Two gripper fingers run in this guide on rows of 2.5 mm balls, each loaded with up to 3,950 N mm of tilt about the y axis; 1,500 guides are needed a year, for dry rooms. From the centre of the underside, with x along the travel, the ball rows lie at y ±6.35, z 2.7, and the fingers' slides are 12 mm wide, 22 mm long and reach up to z 4.8, their outer ends moving between x 24.2 and 31.6. The body above starts at z 10.5, is 33.6 mm wide and has M3 threads at (±22, ±13) and 3 mm dowels at ±(16, 13.4) that stand 2.5 mm down; two levers, 4 mm thick with 6 mm heads, reach down to the fingers and sweep x 9.5 to 22.9 on each side, and a 20.6 mm rubber ring needs a seat at z 6.3, where a 20 mm slider comes down on it.

With seven balls in a row, the tilt puts about 69 N on the end ball, so the races must be hard. I make the whole rail of stainless 420: milled soft, its races induction hardened, then ground. That avoids separate race strips and their fitting.

One slot, 13.4 mm wide and 5.3 mm high, takes both slides with 0.5 mm over them. Each race is a gothic arch of 1.35 mm radius, so the balls carry force up, down and sideways. A relief at its root gives the grinding wheel room to run out. At 63 mm long, the rail ends within 0.1 mm of the slides at their outermost.

Two windows of 14 x 6 mm let the levers through. A round recess of 21 mm takes the rubber ring and the slider, and leaves 1 mm of floor over the slot. The M3 heads sink into 6 mm counterbores from below, clear of the jaws.

The model, in CadQuery:

```python
"""Rail. Origin in the middle of its underside. Names that end in _Z are heights over the fingertips, 28 mm below it."""

import math
import cadquery as cq

CLEAR = {2: 2.3, 2.5: 2.9, 3: 3.4}
EDGE = 0.3  # broken edges
MOUTH = 0.2  # chamfer round the top and the underside
FINGER_W = 12
RAIL_Z, RAIL_L, RAIL_H = 28, 63, 10.5
SLOT_W, SLOT_H = 13.4, 5.3
RELIEF_W, RELIEF_H = 13, 0.3
RACE_Z = 30.7
BALL_D = 2.5
RACE_Y = (FINGER_W + SLOT_W) / 4
ARCH_R = 0.54 * BALL_D
ARCH_SHIFT = (ARCH_R - BALL_D / 2) / math.sqrt(2)  # of a flank's centre from the ball's, both ways
RACE_ROOT, RACE_DEEP = 1, 1.5  # the grinding relief: its width, and its floor from the ball's centre
WINDOW = (14, 6, 2.1)  # for a lever
RAIL_SCREW = (22, 13)
RAIL_CBORE = (6, 3.3)
RAIL_DOWELS = [(16, 13.4), (-16, -13.4)]
DOWEL_D = 3
BODY_W = 33.6
BODY_Z = RAIL_Z + RAIL_H
PIVOT_X = 16
SUMP_Z, SUMP_D = 34.3, 21  # in the rail, under the slider
UP = (True, True, False)
SIDES = (1, -1)


def corners(x, y):
    return [(i * x, j * y) for i in SIDES for j in SIDES]


def rounded(length, width, radius):
    return cq.Sketch().rect(length, width).vertices().fillet(radius).reset()


def arch_centres(y, way):
    """Of the upper and the lower flank of a race, from the height of its balls."""
    return [(y - way * ARCH_SHIFT, -s * ARCH_SHIFT) for s in SIDES]


def race_outline(y, way):
    """Across a ball race: a gothic arch that opens against `way`, with a relief at its root."""
    upper, lower = arch_centres(y, way)
    return (
        cq.Sketch()
        .push([upper])
        .circle(ARCH_R)
        .reset()
        .push([lower])
        .circle(ARCH_R, mode="i")
        .reset()
        .push([(y + way * RACE_DEEP / 2, 0)])
        .rect(RACE_DEEP, RACE_ROOT)
        .reset()
        .clean()
    )


rail = (
    cq.Workplane("XY")
    .rect(RAIL_L, BODY_W)
    .extrude(RAIL_H)
    .edges("|Z")
    .chamfer(EDGE)
    .faces("|Z")
    .edges()
    .chamfer(MOUTH)
    .cut(cq.Workplane("XY").box(RAIL_L, SLOT_W, SLOT_H, centered=UP))
)
for s in SIDES:
    race = (
        cq.Workplane("YZ", origin=(0, 0, RACE_Z - RAIL_Z))
        .placeSketch(race_outline(s * RACE_Y, s))
        .extrude(RAIL_L / 2, both=True)
    )
    window = (
        cq.Workplane("XY", origin=(s * PIVOT_X, 0, 0))
        .placeSketch(rounded(*WINDOW))
        .extrude(RAIL_H)
    )
    rail = rail.cut(race).cut(window)

top = cq.Workplane("XY", origin=(0, 0, RAIL_H))
underside = cq.Workplane("XY").workplane(invert=True)
relief = cq.Workplane("XY", origin=(0, 0, RAIL_H - RELIEF_H)).box(RAIL_L, RELIEF_W, RELIEF_H, centered=UP)
rail = (
    rail.copyWorkplane(top)
    .pushPoints([(0, 0)])
    .hole(SUMP_D, BODY_Z - SUMP_Z)
    .cut(relief)
    .copyWorkplane(top)
    .pushPoints(RAIL_DOWELS)
    .cskHole(DOWEL_D + 0.02, DOWEL_D + 2 * EDGE, 90)
    .copyWorkplane(underside)
    .pushPoints(corners(*RAIL_SCREW))
    .cboreHole(CLEAR[3], *RAIL_CBORE)
)

result = rail
```
